Design the turning table of a pneumatic rotary unit, 3,000 a year. It runs in a bearing of 20 mm bore, 10 mm width and 0.3 mm corners, whose front face is the datum. The fixed boss, 41 mm across, ends 3.5 mm ahead, and a retainer inside it leaves a 29 mm opening. From behind, a steel stop lever enters the bearing by 3 mm; it is held by three M2.5 screws on a 13.2 mm circle and a 3 mm pin 6.5 mm from the axis, opposite one of them, and brings blows of 7.3 N m. The table swings 90 degrees, and the screw opposite the pin lies half of that, 45 degrees, anticlockwise from the scale's zero as seen from the tool face. Users' tools need four M4 threads on a 30 mm circle, a 16 H9 recess and a 3 H9 pin hole. They load the face with 40 N sideways and 30 N inward, and read the angle to 5 degrees against a mark on the boss.

Tool face, bearing journal and scale must run true to each other, so they are one piece. It is turned from 6061-T6, with hub and rim cut in one chucking, and then anodised.

The rim is 41 mm across to match the boss and runs 0.5 mm ahead of it. Its 10.5 mm height takes M4 threads 7 mm deep without breaking through. A 23 mm shoulder passes the retainer and bears on the inner ring. The root radius there is 0.2 mm at most, under the bearing's 0.3 mm corner, so the ring seats on the shoulder.

The journal stops 0.25 mm short of the lever. The M2.5 screws therefore clamp the bearing ring between lever and shoulder, and friction there carries the blows. Their threads are 6.6 mm deep because aluminium needs the length.

Ticks are engraved every 2 degrees, longer at every 10 and longest at every 90.

CAD program (CadQuery, mm):

```python
"""Table. Graduated table; z = 0 under its rim, 4 mm ahead of the bearing's front face, the scale's zero at +x.

BOSS_END, MAIN_Z and TABLE_Z count from the unit's own zero, 30 mm behind that face.
"""

from math import cos, radians, sin
import cadquery as cq

EDGE = 0.3
SEAT_ROOT_R = 0.2  # at most, where the bearing seats on the table
SLIP_PLAY = 0.01  # off a journal in its bearing
PITCH = {2: 0.4, 2.5: 0.45, 3: 0.5, 4: 0.7, 5: 0.8}
BOSS_END = 33.5
LOCATE_D = 3
TABLE_D, TABLE_H, TABLE_GAP = 41, 10.5, 0.5
TABLE_Z = BOSS_END + TABLE_GAP
RIM_LINE_Z, RIM_LINE_DEPTH = 6.3, 0.15
RIM_LINE_W = 0.4  # the narrowest blade
TICK_STEP, TICK_DEPTH = 2, 0.15
TICK_LENGTHS = {90: 3.1, 10: 2.6, TICK_STEP: 2}  # every so many degrees: length
TOOL_M, TOOL_CIRCLE, TOOL_ANGLES, TOOL_THREAD, TOOL_DEPTH = 4, 30, (45, 135, 225, 315), 7, 8.3
CENTRE_D, CENTRE_DEPTH, TOOL_PIN_DEPTH = 16, 3, 5  # 16 H9 and 3 H9
MAIN_BORE = 20
MAIN_W = 10
MAIN_Z = 20
SHOULDER_D = 23
NIP = 0.25  # a clamped ring stands this far out of its seat
SCREW_ANGLES = (0, 120, 240)
SWING = 90
LEVER_PILOT = 3
LEVER_M = 2.5
LEVER_THREAD = 6.6
LEVER_DEPTH = 7.6
LEVER_CIRCLE = 13.2
DRIVE_D = 3
DRIVE_R = 6.5
DRIVE_DEPTH = 6
HUB_END = MAIN_Z + LEVER_PILOT + NIP - TABLE_Z
LEVER_TURN = SWING / 2  # from the scale's zero


def polar(r, angle):
    return r * cos(radians(angle)), r * sin(radians(angle))


def on_circle(d, angles):
    return [polar(d / 2, a) for a in angles]


def turned(*corners):
    """A solid turned about z from the corners (diameter, z) of its half section."""
    points = [(d / 2, z) for d, z in corners]
    return cq.Workplane("XZ").polyline(points).close().revolve(360, (0, 0, 0), (0, 1, 0))


def hole(d, depth, mouth=0, flat=False):
    """A drilled hole from z = 0 down, with its countersink and the drill's point."""
    sink = [(mouth, 0), (d, (d - mouth) / 2)] if mouth else [(d, 0)]
    return turned((0, 0), *sink, (d, -depth), (0, -depth - (0 if flat else 0.3 * d)))


def tapped(m, thread, depth, mouth=0):
    return hole(m, thread, mouth, flat=True).union(hole(m - PITCH[m], depth))


def reamed(d, depth):
    """A blind reamed hole; its drill is 0.2 smaller and goes 0.6 deeper."""
    return hole(d, depth, d + 2 * EDGE, flat=True).union(hole(round(d - 0.2, 1), depth + 0.6))


def place(cutter, plane, points):
    """Copies of a cutter at points of a plane, sinking against its normal."""
    return cq.Workplane(plane).pushPoints(points).eachpoint(lambda loc: cutter.val().moved(loc), True)


def tick_length(angle):
    return next(length for step, length in TICK_LENGTHS.items() if angle % step == 0)


above, below, root = RIM_LINE_Z + RIM_LINE_W / 2, RIM_LINE_Z - RIM_LINE_W / 2, TABLE_D - 2 * RIM_LINE_DEPTH
seat_d, seat_z = MAIN_BORE - SLIP_PLAY, MAIN_Z + MAIN_W - TABLE_Z
table = turned(
    # Centre bore
    (0, TABLE_H - CENTRE_DEPTH),
    (CENTRE_D, TABLE_H - CENTRE_DEPTH),
    (CENTRE_D, TABLE_H - EDGE),
    (CENTRE_D + 2 * EDGE, TABLE_H),
    # Rim and its line
    (TABLE_D - 2 * EDGE, TABLE_H),
    (TABLE_D, TABLE_H - EDGE),
    (TABLE_D, above),
    (root, above),
    (root, below),
    (TABLE_D, below),
    (TABLE_D, 0.1),
    (TABLE_D - 0.2, 0),
    # Hub
    (SHOULDER_D, 0),
    (SHOULDER_D, seat_z),
    (seat_d, seat_z),
    (seat_d, HUB_END + EDGE),
    (seat_d - 2 * EDGE, HUB_END),
    (0, HUB_END),
)
table = (
    table.edges("%CIRCLE")
    .filter(lambda e: abs(e.Center().z - seat_z) < 0.001 and abs(e.radius() - seat_d / 2) < 0.001)
    .fillet(SEAT_ROOT_R)
)

# Tool face
tool_face = cq.Plane(origin=(0, 0, TABLE_H), xDir=(1, 0, 0), normal=(0, 0, 1))
tool_hole = tapped(TOOL_M, TOOL_THREAD, TOOL_DEPTH, TOOL_M + 2 * EDGE)
table = table.cut(place(tool_hole, tool_face, on_circle(TOOL_CIRCLE, TOOL_ANGLES)))
table = table.cut(place(reamed(LOCATE_D, TOOL_PIN_DEPTH), tool_face, [(TOOL_CIRCLE / 2, 0)]))

# Hub
hub_face = cq.Plane(origin=(0, 0, HUB_END), xDir=(*polar(1, LEVER_TURN), 0), normal=(0, 0, -1))
table = table.cut(place(hole(DRIVE_D, DRIVE_DEPTH, DRIVE_D + 2 * EDGE), hub_face, [(-DRIVE_R, 0)]))
lever_hole = tapped(LEVER_M, LEVER_THREAD, LEVER_DEPTH)
table = table.cut(place(lever_hole, hub_face, on_circle(LEVER_CIRCLE, SCREW_ANGLES)))

# Scale
for length in TICK_LENGTHS.values():
    angles = [a for a in range(0, 360, TICK_STEP) if tick_length(a) == length]
    ticks = (
        cq.Workplane("XY")
        .pushPoints([cq.Location((*polar(TABLE_D / 2, a), 0), (0, 0, a)) for a in angles])
        .polygon(4, 2 * TICK_DEPTH)
        .extrude(length)
    )
    table = table.cut(ticks)

result = table
```
